A robot's tubular forearm needs an upper end that bolts to the elbow. The origin is on the elbow axis, z runs up the straight arm, and -y is the front, toward which the elbow folds by 120°.

- Above: an aluminium bridge with a flat face at z = -40, 36 mm deep in y. Four M3 screws at (±15, ±9) come through it and reach 6 mm further.
- Below: a tube whose mouth is at z = -62, 54 mm outside and 48.8 mm inside, narrowing slightly downward. The joint is permanent.
- When folded, clear the upper arm, whose front surface is at y = -17.5 at z = 30 and y = -26 at z = 50.
- The elbow can push the arm's end, 216 mm from the axis, with 36 N m.
- The screws are undone for service.
- 600 a year.

The tube can't take screws from above, so a separate cap closes its mouth. It is moulded in PA6 with 30% glass for stiffness, and follows the tube's 54 mm outside diameter.

A spigot 8 mm long enters the tube with about 0.1 mm of room all round for glue. It tapers like the tube's bore, so the bond stays even.

The top is 2.6 mm thick, with a boss under each screw for a melted-in brass M3 insert, since threads in plastic wear when they are undone. If the arm's end is stuck at 36 N m, it pushes with 167 N, which is 29 N m at the bridge. Tilting about the bridge's edge, the far pair of inserts pulls about 490 N each. That needs a pull-out test.

At 120° the front rim would come up against the upper arm. A sloping scoop across it leaves about 3 mm.

The part in build123d (millimetres):

```python
"""Forearm cuff. Bonded into the tube's mouth; its scoop lets the elbow fold."""

import functools
import math
from build123d import *

DRAFT = 0.012
FORK_DROP = 33
FORK_T = 7
FORK_HALF = 18
FORK_SCREWS = [(x, y) for x in (-15, 15) for y in (-9, 9)]
FOREARM_R = 27
CUFF_Z = -62
X, Y, Z = Vector(1, 0, 0), Vector(0, 1, 0), Vector(0, 0, 1)
ACROSS = {"x": (Plane.YZ, X), "y": (Plane.XZ, Y), "z": (Plane.XY, Z)}
CUT = Mode.SUBTRACT
FAR = 500


def disc(d, at=(0, 0)):
    return Pos(*at) * Face(Wire.make_circle(d / 2))


def closed(arcs):
    """A face from arcs (start, middle, end) and corners (one point), joined by lines."""
    edges = []
    for this, following in zip(arcs, arcs[1:] + arcs[:1]):
        if len(this) == 3:
            edges.append(Edge.make_three_point_arc(*this))
        if (this[-1] - following[0]).length > 1e-6:
            edges.append(Edge.make_line(this[-1], following[0]))
    return Face(Wire(edges))


def outline(corners):
    """A polygon of (u, v) or (u, v, corner radius)."""
    points, arcs = [Vector(*c[:2]) for c in corners], []
    for k, corner in enumerate(corners):
        p, r = points[k], corner[2] if len(corner) > 2 else 0
        a, b = (points[k - 1] - p).normalized(), (points[(k + 1) % len(points)] - p).normalized()
        half = math.acos(max(-1, min(1, a.dot(b)))) / 2
        arcs.append([p + a * (r / math.tan(half)), p + (a + b).normalized() * (r / math.sin(half) - r), p + b * (r / math.tan(half))] if r else [p])
    return closed(arcs)


def prism(sketch, axis, a, b, mode=Mode.ADD):
    """Extrudes faces along an axis from a to b; they are drawn on the two other axes, in their order."""
    plane, way = ACROSS[axis]
    faces = sketch if isinstance(sketch, list) else [sketch]
    return extrude([Pos(way * min(a, b)) * (plane * f) for f in faces], amount=abs(b - a), dir=way, mode=mode)


def turned(profile, axis="z", places=((0, 0),), mode=Mode.ADD):
    """Revolves (radius, height[, corner radius]) about an axis through each of the places."""
    plane, way = ACROSS[axis]
    section = Plane((0, 0, 0), x_dir=plane.x_dir, z_dir=plane.x_dir.cross(way)) * (profile if isinstance(profile, Face) else outline(profile))
    solid = revolve(section, Axis((0, 0, 0), way), mode=Mode.PRIVATE).solid()
    solids = [Pos(plane.from_local_coords(p)) * solid for p in places]
    add(solids, mode=mode)
    return solids


def holes(axis, places, d, a, b):
    prism([disc(d, p) for p in places], axis, a, b, CUT)


def cone(d, a, b):
    """The profile of a boss or core pin that grows with the draft from a to b."""
    return [(0, a), (d / 2, a), (d / 2 + DRAFT * abs(b - a), b), (0, b)]


@functools.cache
def cuff_body(inset=0):
    top, r = -FORK_DROP - FORK_T - inset, FOREARM_R - 4.3 if inset else FOREARM_R
    spigot = [(r + 0.1, CUFF_Z - 9)] if inset else [(r, CUFF_Z), (r - 2.7, CUFF_Z), (r - 2.97, CUFF_Z - 8)]
    with BuildPart() as part:
        turned([(0, top), (r - 0.6, top, 4 - inset), *spigot, (0, spigot[-1][1])])
        prism(outline([(inset - FORK_HALF - 2, top + inset + 1), (inset - 32, top + inset - 24), (-40, top + inset + 1)]), "x", -FAR, FAR, CUT)
    return part.part


outer, room, top = cuff_body(), cuff_body(2.6), -FORK_DROP - FORK_T
with BuildPart() as part:
    add(outer)
    add(room, mode=CUT)
    turned(cone(8, top - 7, top - 1), "z", FORK_SCREWS)
    holes("z", FORK_SCREWS, 4, top, top - 7)

result = part.part
```
